When a robot's fork picks up a wet 300 mm wafer, this part receives the rim at the right rear and guides it down onto its seat 1 mm above the fork, leaving 2 mm of play behind the rim. With the wafer's centre as datum, x forwards and y to the left, M2 screws come up through the 4 mm fork at (-151.2, -45.5) and (-148.5, -52.5), their heads sunk 2 mm into its underside; a clamp plate ends at x = -156 and the fork's edge is at y = -58. The pad bears a quarter of 0.5 kg, may touch the underside only in its outer 12 mm, must not scratch it, meets dilute acids, alkalis and peroxide, and is needed 60 times a year.

The load is only 1.2 N, so chemicals and contact with the wafer choose the material. PPSU bears these baths and is softer than silicon. At 60 a year it is milled, not moulded.

The seat is 1 mm thick. Behind it, a conical face starts at 152 mm radius, which gives the 2 mm of play, and rises 3 mm at 30 degrees from the vertical. A wafer up to 1.7 mm further back still slides down into place.

The pad's tongue reaches 8.7 mm under a centred wafer and less than 11 mm when the wafer has moved back, inside the 12 mm limit.

Behind the cone the pad is 4 mm high. Both screws sit there, so their threads run through the full height, two diameters of M2, and nothing metal comes near the wafer's seat.

The model, in OpenSCAD:

```openscad
// Right rear pad. The origin lies 302 mm behind the wafer's centre and 175 mm below the fork's top; the pad is drawn on the left and mirrored to the right.

$fn = 96;
eps = 0.01;

WAFER_D = 300;  // SEMI M1
WAFER_X = 302;
FORK_TOP = 175;
PAD_SEAT = 176;
PAD_TOP = 179;
PAD_PLAY = 2;
PAD_SLOPE = 30;
REAR_PAD = [[147.5, 41.5], [160, 41.5], [164, 51], [171, 53], [170, 56.5], [147.5, 56.5]];
REAR_PAD_HOLES = [[150.8, 45.5], [153.5, 52.5]];
REAR_PAD_THREAD = 2;

REAR_PAD_R = WAFER_D / 2 + PAD_PLAY;

module layer(points, z0, z1) {
    translate([0, 0, z0])
        linear_extrude(z1 - z0)
            polygon(points);
}

module wafer_recess() {
    height = PAD_TOP - PAD_SEAT + eps;
    translate([WAFER_X, 0, PAD_SEAT])
        cylinder(h = height, r1 = REAR_PAD_R, r2 = REAR_PAD_R + height * tan(PAD_SLOPE), $fn = 1440);
}

module pad() {
    difference() {
        layer(REAR_PAD, FORK_TOP, PAD_TOP);
        wafer_recess();
        // tapped through for two diameters of thread
        for (p = REAR_PAD_HOLES)
            translate([p[0], p[1], FORK_TOP - eps])
                cylinder(h = PAD_TOP - FORK_TOP + 2 * eps, d = REAR_PAD_THREAD);
    }
}

mirror([0, 1, 0])
    pad();
```
